Needed: the turning ring of a sealed ball bearing, fixed on a plain 25 mm h7 shaft. It must hold in both directions and against 1 kN of thrust, with a hand tool and no work on the shaft.

From the ball plane: nine 7.938 mm balls run on a 39 mm pitch circle, inside an outer raceway 46.95 mm across, with 0.02 mm of radial play. Rubber lips with a free bore of 34.2 mm rub at 6.3 to 6.7 mm on both sides, and want 0.2 mm of squeeze all round. Beyond them a pressed disc with a 33.7 mm bore goes on each side, tight by 0.1 mm, and must stop with its inner edge at 7.3 mm and its outer face at 9.6 mm. Tools come from above at the front, where the housing reaches out to 11.7 mm. There's room to 24 mm in front and 19 mm behind.

Radial load is 7 kN at rest. Yearly need: 100,000.

The ring needs a hard raceway at one place and threads at another. It is therefore turned from 100Cr6 tube, drilled and tapped soft, and induction hardened only at the raceway and seal lands before grinding.

Two M6 set screws, 120° apart, fix it. At 4 N m each presses with 3.3 kN; with the far side of the bore that makes three contacts, and at a friction of 0.12 they hold 1.2 kN either way. They sit 14.8 mm in front, so a 3 mm key clears the housing by 1.4 mm. That sets the long end at 19.8 mm; the short end is 14.3 mm.

The hub is 33.8 mm across, which gives the screws a 4.4 mm wall and the discs their press fit. Between the discs a land of 34.6 mm carries the lips. Its ends, at 7.3 mm, are shoulders that stop the discs.

The raceway's radius is 4.12 mm, with 3.0 mm of steel beneath it. The bore has 0.8 mm chamfers to lead the shaft in.

The part in OpenSCAD (millimetres):

```openscad
// Inner ring.

$fn = 96;

BORE = 25;
LONG_END = 19.8;
SHORT_END = 14.3;
HUB_D = 33.8;
BORE_CHAMFER = 0.8;
END_CHAMFER = 0.5;
LAND_D = 34.6;  // raised between the flingers, for the lips to run on
BALL_D = 7.938;
PITCH_D = 39;
RACE_R = 4.12;
RADIAL_PLAY = 0.02;
FLINGER_FACE = 9.6;
FLINGER_DEPTH = 2.3;
SCREW_D = 6;
SCREW_L = 5;
SCREW_AT = LONG_END - 5;
SCREW_ANGLES = [23, 143];
RACE_OFFSET = RACE_R - BALL_D / 2 - RADIAL_PLAY / 4;
INNER_RACE_AT = PITCH_D / 2 + RACE_OFFSET;
LAND_END = FLINGER_FACE - FLINGER_DEPTH;

module hub_section() {
    polygon([
        [BORE / 2 + BORE_CHAMFER, -SHORT_END],
        [HUB_D / 2 - END_CHAMFER, -SHORT_END],
        [HUB_D / 2, -SHORT_END + END_CHAMFER],
        [HUB_D / 2, LONG_END - END_CHAMFER],
        [HUB_D / 2 - END_CHAMFER, LONG_END],
        [BORE / 2 + BORE_CHAMFER, LONG_END],
        [BORE / 2, LONG_END - BORE_CHAMFER],
        [BORE / 2, -SHORT_END + BORE_CHAMFER]
    ]);
}

module section() {
    difference() {
        union() {
            hub_section();
            // each end of the land stops a flinger, whose collar lies below the lip's path
            translate([HUB_D / 2, 0])
                square([LAND_D - HUB_D, 2 * LAND_END], center = true);
        }
        translate([INNER_RACE_AT, 0])
            circle(r = RACE_R);
    }
}

module ring() {
    difference() {
        rotate_extrude()
            section();
        for (a = SCREW_ANGLES)
            rotate([0, 0, a])
                translate([BORE / 2 + SCREW_L, 0, SCREW_AT])
                    rotate([0, -90, 0])
                        cylinder(d = SCREW_D, h = 2 * SCREW_L);
    }
}

ring();
```
